This part holds cloth-wrapped pulp while a fruit press's plate squeezes it from above, and lets the juice out sideways. Customers lift it off to push out the cake.

Datum: the floor of the gutter in the pot where it stands.
- Gutter: flat between 93.1 and 96 mm radius. Inside it the pot's floor rises to +9 mm.
- Pot wall: 101.4 mm inside radius. Juice runs down between you and it.
- Plate: 184 mm across. It needs 1.5 to 3 mm all round.
- Raised fully, the plate hangs at +239 mm, and the pot has to be lifted 9 mm to come out beneath it.

Capacity at least 5.5 litres above the raised floor. Plate thrust 4.5 kN, or 0.16 MPa in the pulp; treat it as acting outward too. Fruit acid and frequent washing. 10,000 a year.

A plain ring, open at both ends, lets the cake be pushed through. It is 190 mm outside with a 0.8 mm wall, so the plate has 2.2 mm all round and the wall stands on the gutter's flat. At 228 mm high it stays under the 230 mm that the lift allows, and holds about 6.1 litres above the raised floor.

Slots of 22 x 2.5 mm run round the ring in 36 rows of 23, staggered, and open a third of the wall. Lying this way, they leave unbroken bands 3.5 mm high between rows to carry the hoop load: 0.16 x 94.6 / 0.8 x 6 / 3.5 = 32 MPa, low for stainless steel 304.

The slots are punched in flat sheet with a cluster tool, and the sheet is rolled and butt-welded. Plain margins help both: about 5 mm or more on each side of the seam, and about 8 mm at the top and bottom edges. Electropolishing smooths the slot edges, which a file or wheel couldn't reach economically.

The model, in CadQuery:

```python
"""Basket. Rolled from sheet with staggered slots; the butt-welded seam lies on +x, in a plain strip."""

from math import degrees
import cadquery as cq

BASKET_T = 0.8
BASKET_D = 190
BASKET_H = 228
SLOT_L, SLOT_W, SLOT_PITCH, ROW_PITCH, SLOTS = 22, 2.5, 25, 6, 23
ROWS = 36  # the slots run down to a plain margin at the floor

mean_r, margin = (BASKET_D - BASKET_T) / 2, (BASKET_H - ROWS * ROW_PITCH) / 2
step = degrees(SLOT_PITCH / mean_r)


def wall(z, height):
    return (
        cq.Workplane("XY", origin=(0, 0, z))
        .circle(BASKET_D / 2)
        .circle(BASKET_D / 2 - BASKET_T)
        .extrude(height)
    )


slot = (
    cq.Workplane("YZ", origin=(-mean_r - 2 * BASKET_T, 0, 0))
    .slot2D(SLOT_L, SLOT_W)
    .extrude(4 * BASKET_T)
)

two_rows = wall(0, 2 * ROW_PITCH)
for row in (0, 1):
    start = (0.75 - (row + SLOTS) / 2) * step
    for i in range(SLOTS):
        two_rows = two_rows.cut(
            slot.rotate((0, 0, 0), (0, 0, 1), start + i * step)
            .translate((0, 0, (row + 0.5) * ROW_PITCH))
        )

rows = (
    cq.Workplane("XY")
    .pushPoints([(0, 0, margin + row * ROW_PITCH) for row in range(0, ROWS, 2)])
    .eachpoint(lambda loc: two_rows.val().moved(loc))
)
basket = (
    wall(0, margin)
    .union(rows, clean=False)
    .union(wall(BASKET_H - margin, margin), clean=False)
)

result = basket
```
